- Holds the amber lamp that wraps the right rear corner of a robot's base.
- Datum: the upright line where the side and tail faces would meet, at the lamp's mid-height. The real corner is rounded to 30 mm.
- Opening in the 3 mm covers: 27 mm high, 80 mm along the tail, and along the side 56 mm at the top and 45 mm at the bottom.
- The cover's seam crosses the side 32 mm from the datum. The bezel belongs to the tail cover and comes off with it.
- Lens: a bent strip 1.5 mm thick and 15 mm high, flush with the skin, from 43 mm along the side to 74 mm along the tail.
- Light source: an adhesive LED strip, 21 mm high, behind the lens.
- Wiped with disinfectant. 150 a year.

One piece has to turn a corner, seat a lens outside and an LED strip inside, and overlap an opening from behind. Printing it in PA12 powder does this without a tool, which suits 150 a year.

It is built in two layers. The outer one fills the opening with 0.3 to 0.4 mm of play and ends flush with the skin. The inner one, from 3.1 to 9 mm deep, reaches at least 5 mm past the opening. That flange is glued behind the tail cover, with 0.1 mm for adhesive, and tucks behind the side cover at its front end.

The lens lies in a pocket 1.6 mm deep with 0.3 mm round it. Under it an 11 mm high channel runs right through, so the lens rests on a 2 mm ledge above and below.

The LED strip sticks to the back face across the channel, 7.5 mm behind the lens, which gives the light room to spread.

The model, in CadQuery:

```python
"""Right rear bezel.

The brief's datum lies at x = 555, y = 250, z = 0; +x points to the tail, +y to the robot's right and +z up.
"""

import cadquery as cq

WALL = 3  # vacuum-formed ABS
BOND = 0.1
INLAY = 0.3  # gap round a window or lamp
SKIRT_Y = 250
TAIL_X = 555
TAIL_R = 30
LAMP_Z = (150, 177)
LAMP_DEEP, LAMP_FLANGE = 9, 5
LENS_T = 1.5
REAR_LAMP_X, REAR_LAMP_SLANT = 499, 11
REAR_LAMP_Y = 170


def rear_lamp_side(grow=0):
    """The rear lamp, seen from the left."""
    return (
        cq.Workplane("XZ", origin=(0, -SKIRT_Y, -sum(LAMP_Z) / 2))
        .polyline([
            (REAR_LAMP_X, LAMP_Z[1]),
            (REAR_LAMP_X + REAR_LAMP_SLANT, LAMP_Z[0]),
            (TAIL_X + 10, LAMP_Z[0]),
            (TAIL_X + 10, LAMP_Z[1]),
        ])
        .close()
        .offset2D(grow)
        .extrude(100, both=True)
        .edges("|Y")
        .fillet(2.5 + grow)
    )


def rear_lamp_end(grow=0):
    """The left rear lamp, seen from behind"""
    width = SKIRT_Y - REAR_LAMP_Y + 10
    return (
        cq.Workplane("YZ", origin=(TAIL_X, 0, 0))
        .center(-REAR_LAMP_Y + grow - width / 2, 0)
        .rect(width, LAMP_Z[1] - LAMP_Z[0] + 2 * grow)
        .extrude(100, both=True)
        .edges("|X")
        .fillet(4.5 + grow)
    )


def corner_layer(start, end_y, outer, inner, height):
    """A layer of the left rear lamp, between two depths under the skin; its middle lies at z = 0."""
    bend_x, bend_y = TAIL_X - TAIL_R, -SKIRT_Y + TAIL_R
    return (
        cq.Workplane("XY")
        .moveTo(start, -SKIRT_Y + outer)
        .lineTo(bend_x, -SKIRT_Y + outer)
        .tangentArcPoint((TAIL_X - outer, bend_y), relative=False)
        .lineTo(TAIL_X - outer, -end_y)
        .lineTo(TAIL_X - inner, -end_y)
        .lineTo(TAIL_X - inner, bend_y)
        .tangentArcPoint((bend_x, -SKIRT_Y + inner), relative=False)
        .lineTo(start, -SKIRT_Y + inner)
        .close()
        .extrude(height / 2, both=True)
    )


REAR_LENS_X, REAR_LENS_Y, REAR_LENS_H = REAR_LAMP_X + REAR_LAMP_SLANT + 2, REAR_LAMP_Y + 6, 15


def make_left_rear_bezel():
    height = LAMP_Z[1] - LAMP_Z[0]
    return (
        corner_layer(REAR_LAMP_X, REAR_LAMP_Y - 1, 0, WALL + 1, height + 2)
        .intersect(rear_lamp_side(-INLAY))
        .intersect(rear_lamp_end(-INLAY - 0.1))
        .union(corner_layer(REAR_LAMP_X - LAMP_FLANGE, REAR_LAMP_Y - LAMP_FLANGE, WALL + BOND, LAMP_DEEP, height + 2 * LAMP_FLANGE))
        .cut(corner_layer(REAR_LENS_X - INLAY, REAR_LENS_Y - INLAY, -1, LENS_T + BOND, REAR_LENS_H + 2 * INLAY))
        .cut(corner_layer(REAR_LENS_X + 2, REAR_LENS_Y + 2, -1, LAMP_DEEP + 1, REAR_LENS_H - 4))  # light channel
    )


left = make_left_rear_bezel()

result = left.mirror("XZ")
```
